A camera pod swings 135° each way between two arms. This is its lower pivot, which also lets the wires through and shows the angle to a sensor. Water outside is at 10 m depth.

Distances run outward from the pod's centre, along the pivot axis:
- Pod: bore 8.02 mm from 19 to 27. An O-ring, 8 x 1, waits in a groove at 20.7. An M3 set screw presses from the side at 24.2.
- Arm: an X-ring, 9.25 x 1.78, in a groove from 28.4 to 30.4, seals on a 9 mm shaft.
- Bearing: 10 x 15 x 4, from 31.5 to 35.5.
- Ring magnet: 12 outside, 8 bore, 2 thick, from 37 to 39.
- Wires: three leads with small plugs, which need a 5 mm passage.

The pivot is pushed in from outside, past bearing and seal. Side load in a knock: 40 N. 150 a year.

Since it goes in from outside, each step is larger than the one before: 8 mm in the pod, 9 mm in the X-ring, 9.98 mm in the bearing. The set screw's flat then passes the seal without touching it, and the seal's land passes the bearing.

A cone from 8 to 9 mm opens the X-ring, and one at the tip meets the O-ring that already lies in the pod. An 11.2 mm head stops against the bearing. Beyond it a 7.9 mm spigot, 2 mm long, centres the magnet, which is bonded on.

The bore is 5.2 mm. That leaves 1.4 mm of wall in the pod and 0.9 mm under the flat, which is 0.5 mm deep; a wider bore would thin it further. In a knock, 40 N x 6.5 mm on the 8 by 5.2 mm tube makes only 6 MPa.

It is turned from 420 stainless, and the flat is milled. It is then hardened and the seal's land ground, so grit doesn't score it.

The model, in CadQuery:

```python
"""Cable trunnion. Its bore passes the plugs of the pod's leads, and its outer end carries the ring magnet."""

import cadquery as cq

SLIP = 0.02
PAN_BEARING, PAN_BEARING_Z = (10, 15, 4), 31.5  # 6700
TRUNNION_FLAT = (0.5, 3.2)  # depth and length of the flat for the pod's set screw
POD_Z = 27
POD_ROOM_Z = 19
POD_SET_Z = 24.2
TRUNNION_D = 8
TRUNNION_BORE = 5.2
TRUNNION_HEAD_D = 11.2
TRUNNION_LAND_D, TRUNNION_LAND_Z, TRUNNION_JOURNAL = 9, 28.2, PAN_BEARING[0] - SLIP
PAN_MAGNET, PAN_MAGNET_Z = (8, 12, 2), 37  # magnetised across, for the pan angle


def turned(*profile):
    """The section through the axis of a round piece, from (radius, height) corners."""
    return cq.Workplane("XZ").polyline(profile).close()


PAN_SHOULDER_Z = PAN_BEARING_Z + PAN_BEARING[2]


def trunnion(nose, head):
    """Stepped, so that the flat for the pod's set screw passes clear of the seal, and the seal's land clear of the bearing. z is the distance outward from the pod's centre."""
    land, journal = TRUNNION_LAND_D / 2, TRUNNION_JOURNAL / 2
    pin = turned(*nose, (TRUNNION_D / 2, POD_Z), (land, TRUNNION_LAND_Z), (land, PAN_BEARING_Z), (journal, PAN_BEARING_Z + journal - land), (journal, PAN_SHOULDER_Z),
                 (TRUNNION_HEAD_D / 2, PAN_SHOULDER_Z), *head).revolve(360, (0, 0, 0), (0, 1, 0))
    flat = cq.Workplane("XY").box(2 * TRUNNION_FLAT[0], TRUNNION_D, TRUNNION_FLAT[1]).translate((TRUNNION_D / 2, 0, POD_SET_Z))
    return pin.cut(flat)


r, head, bore, spigot, top = TRUNNION_D / 2, TRUNNION_HEAD_D / 2, TRUNNION_BORE / 2, (PAN_MAGNET[0] - 0.1) / 2, PAN_MAGNET_Z + PAN_MAGNET[2]

result = trunnion([(bore, POD_ROOM_Z + 0.4), (bore + 0.4, POD_ROOM_Z), (r - 0.4, POD_ROOM_Z), (r, POD_ROOM_Z + 0.9)],
                  [(head, PAN_MAGNET_Z), (spigot, PAN_MAGNET_Z), (spigot, top), (bore + 0.4, top), (bore, top - 0.4)])
```
